We need the floor of a bow-fronted drawer for letters and needlework, 2 kg in all.

Use the midline and the rear face of the drawer back as datums. The side walls are 9 mm thick with inner faces at ±126 mm. The front's inner face is an arc of radius 310.7 mm, its crown 294 mm ahead of the datum and its centre on the midline, 16.6 mm behind the datum. Walls and front may be grooved up to 3 mm deep. The back is 12 mm thick and stands on top of the floor.

The floor slides in from the rear once front and sides are joined. Contents 35 mm deep must fit within walls 50 mm high, and the floor must stay clear of the surface the walls run on. Rooms vary from 35 to 65% humidity. Quantity: 60 a year.

A solid panel would swell across its grain. With the grain from front to back it would push the drawer's sides apart; with the grain from side to side, as is usual, it could be glued only along the front. Plywood hardly swells, so it can be glued in all round and also keeps the box square.

Four millimetres is enough: 20 N spread over the 252 mm between the walls sags it about 5 x 20 x 252³ / (384 x 5,000 x 294 x 4³/12) = 0.5 mm. Anything thicker would only take depth from the contents.

The panel is 257.6 mm wide and so enters each wall by 2.8 mm, with 0.2 mm left at the bottom of a 3 mm groove. Its front edge is an arc about the same centre as the drawer front and enters that by 2.8 mm as well. The rear edge is straight and ends flush with the back's rear face, so the back stands on it over its full thickness.

It is one flat outline, cut by router or laser.

The model, in OpenSCAD:

```openscad
// Drawer bottom. The origin is on the midline, 73 mm ahead of the rear face of the drawer back; the front is toward -Y.

$fn = 720;

HEIGHT = 780;
LEG_ANGLE = 58;
END_CENTRE = 56;
SIDE_CENTRE = END_CENTRE * tan(LEG_ANGLE);
SIDE_EXTRA = norm([END_CENTRE, SIDE_CENTRE]);
GLUE = 0.1;
APRON_R = 225;
APRON_T = 20;
BOX_X = 135;
SIDE_T = 9;
BACK_Y = 61;
BACK_T = 12;
BOTTOM_T = 4;
GROOVE = 3;
FRONT_R = APRON_R + SIDE_EXTRA;
BOTTOM_X = BOX_X - SIDE_T + GROOVE;
BOTTOM_R = FRONT_R - APRON_T + GROOVE;

module bottom() {
    linear_extrude(height = BOTTOM_T)
        intersection() {
            translate([0, SIDE_CENTRE])
                circle(r = BOTTOM_R - 2 * GLUE);
            translate([0, BACK_Y + BACK_T - HEIGHT / 2])
                square([2 * (BOTTOM_X - 2 * GLUE), HEIGHT], center = true);
        }
}

bottom();
```
